Two parallel rails form the bottom of a small robot vehicle's welded steel frame. Design the rail. Distances run rearward from its front end.

- 0 mm: butts against the rear wall of the front-axle channel.
- 417.5 mm: butts against the bulkhead of the rear suspension.
- On top: an 8 mm cross plate centred at 100.5 mm, and posts of 25 mm square tube centred at 170.5 and 397 mm.
- At 100.5 mm an upright M6 bolt holds a steering stop on the cross plate. A loose 10 mm sleeve, put in from below, takes the bolt's squeeze.
- Load in a bump: 740 N upward, acting 27.5 mm ahead of the front end.
- Load at the steering stop: 1.3 kN along the rail and 1.2 kN across it.
- Dry outdoor use. Six a year.

The rail is a short beam that has to offer flat faces for posts and plates, so I take square tube, 25 x 25 x 2 mm in S355. It matches the posts' width and welds to them without any shaping. It is sawn to 417.5 mm, drilled, and powder coated with the frame.

The bump bends it most at the front post: 740 N x 198 mm = 147 N m, about 120 MPa. At the bolt holes the moment is 95 N m on a weaker section, about 114 MPa. Both are about a third of the steel's yield strength.

The M6 bolt would crush a hollow tube. Its hole is therefore 6.6 mm through both walls, opened to 10.2 mm in the lower wall only. The sleeve slips in from below and stands against the inside of the upper wall, so the bolt squeezes the sleeve and one wall.

The part in build123d (millimetres):

```python
"""Lower rail. z runs rearward from its front end, and y points up."""

from build123d import *

CLEAR = {3: 3.4, 4: 4.5, 5: 5.5, 6: 6.6, 8: 9, 10: 10.5}  # clearance holes
VENT = 4  # in tubes that welding closes
SLEEVE_D = 10
SLEEVE_PLAY = 0.2
TUBE, WALL, TUBE_R = 25, 2, 3
PLATE = 5
RAIL_X, RAIL_Z, RAIL_END = 39, 160, 445
NOSE_Y = 42.5
NOSE_GAP = 60
NOSE_BACK = NOSE_GAP + 2 * PLATE - NOSE_Y
HEAD_Z = 385
DECK_Z = 260
CASE_BOLT_X = 215
COLUMN_Y = 128
SWING_X = 100
LOWER_RAIL_L = RAIL_END - NOSE_BACK
POST_L = HEAD_Z - RAIL_Z - TUBE
REAR_POST_L = DECK_Z - RAIL_Z - TUBE
RUNG_L = 2 * RAIL_X - TUBE
TUBE_HOLES = {  # cross holes along y: place along the tube, diameter, through one wall or both
    "Lower rail": [(COLUMN_Y - NOSE_BACK, d, walls) for d, walls in ((CLEAR[6], 2), (SLEEVE_D + SLEEVE_PLAY, 1))],
    "Post": [(POST_L / 4, VENT, 1)],
    "Rear post": [(REAR_POST_L / 2, VENT, 1)],
    "Rung": [(RUNG_L / 2, VENT, 1)],
    "Bearer": [(CASE_BOLT_X - RAIL_X - TUBE / 2, d, walls) for d, walls in ((CLEAR[6], 2), (SLEEVE_D + SLEEVE_PLAY, 1))],
    "Brace": [(SWING_X, VENT, 1)],
}
length = LOWER_RAIL_L
holes = TUBE_HOLES["Lower rail"]

with BuildPart() as tube:
    with BuildSketch():
        RectangleRounded(TUBE, TUBE, TUBE_R)
        RectangleRounded(TUBE - 2 * WALL, TUBE - 2 * WALL, TUBE_R - WALL, mode=Mode.SUBTRACT)
    extrude(amount=length)
    for z, d, walls in holes:
        with BuildSketch(Plane.XZ.offset(TUBE / 2)):
            with Locations((0, z)):
                Circle(d / 2)
        extrude(amount=-TUBE * walls / 2, mode=Mode.SUBTRACT)

result = tube.part
```
